- Inside a robot's hollow wrist, this part holds the front bearing of a drive shaft close behind its bevel gear.
- Datum: the front mouth of a 60 mm bore, 40 mm deep, in an aluminium adapter. The part is held there and nowhere else.
- The ball bearing is 30 × 55 × 13 mm. Its front face lies 181 mm ahead of the datum.
- The shaft inside is 31 mm thick and carries a 37 mm ring just behind the bearing.
- The cast neck outside has an 80 mm bore, left rough.
- The bevel gear pushes the bearing sideways with up to 1.25 kN. Its mesh should shift by no more than a few hundredths of a millimetre.
- Runs in grease. 400 a year.

This is a cantilever, and bending decides it. The load acts 174.5 mm from the mouth. A steel tube of 66 mm outside and 48 inside bends 1,250 × 174.5³ / (3 × 206,000 × 671,000) = 0.016 mm there, which the mesh can take. It also keeps 7 mm away from the rough neck.

I turn it from C45 tube. The rear end is 60.09 mm over 39 mm, pressed into the adapter's bore, so no screws are needed in a space where no key would reach. In that seat the bending stress is about 17 MPa.

At the front, a 54.98 mm recess 13 mm deep takes the bearing as a press fit, flush with the end. The step down to the 48 mm bore gives its outer ring a 3.5 mm shoulder, and the shaft's 37 mm ring still turns freely behind it.

CAD program (FreeCAD, mm):

```python
"""Bearing tube. Z points forward along the shaft; the datum, the front mouth of the adapter's bore, lies at z = -251."""

import FreeCAD as App
import Part
from FreeCAD import Vector

PRESS = 0.02
LEAD_IN = 0.5
SPIGOT = 4
BEARINGS = {"6006": (30, 55, 13)}  # ISO 15
ADAPTER_X = (-311, -255)
TUBE_D, TUBE_SEAT, TUBE_X = 66, 60, (-290, -70)  # carries the bend shaft's front bearing

back, front = TUBE_X
shoulder = ADAPTER_X[1] + SPIGOT
seat_r = (TUBE_SEAT + 4.5 * PRESS) / 2
tube_r = TUBE_D / 2
bore_r = 48 / 2
bearing_r = (BEARINGS["6006"][1] - PRESS) / 2  # the bearing is pressed in
bearing_z = front - BEARINGS["6006"][2]

# (radius, z) points with z rising
outside = [
    (seat_r - LEAD_IN, back),
    (seat_r, back + LEAD_IN),
    (seat_r, shoulder),
    (tube_r - LEAD_IN, shoulder),
    (tube_r, shoulder + LEAD_IN),
    (tube_r, front - LEAD_IN),
    (tube_r - LEAD_IN, front),
]
bore = [
    (bore_r + LEAD_IN, back),
    (bore_r, back + LEAD_IN),
    (bore_r, bearing_z - LEAD_IN),
    (bore_r + LEAD_IN, bearing_z),
    (bearing_r, bearing_z),
    (bearing_r, front - LEAD_IN),
    (bearing_r + LEAD_IN, front),
]

points = [Vector(r, 0, z) for r, z in outside + bore[::-1]]
section = Part.Face(Part.makePolygon(points + points[:1]))

result = section.revolve(Vector(0, 0, 0), Vector(0, 0, 1), 360)
Part.show(result)
```
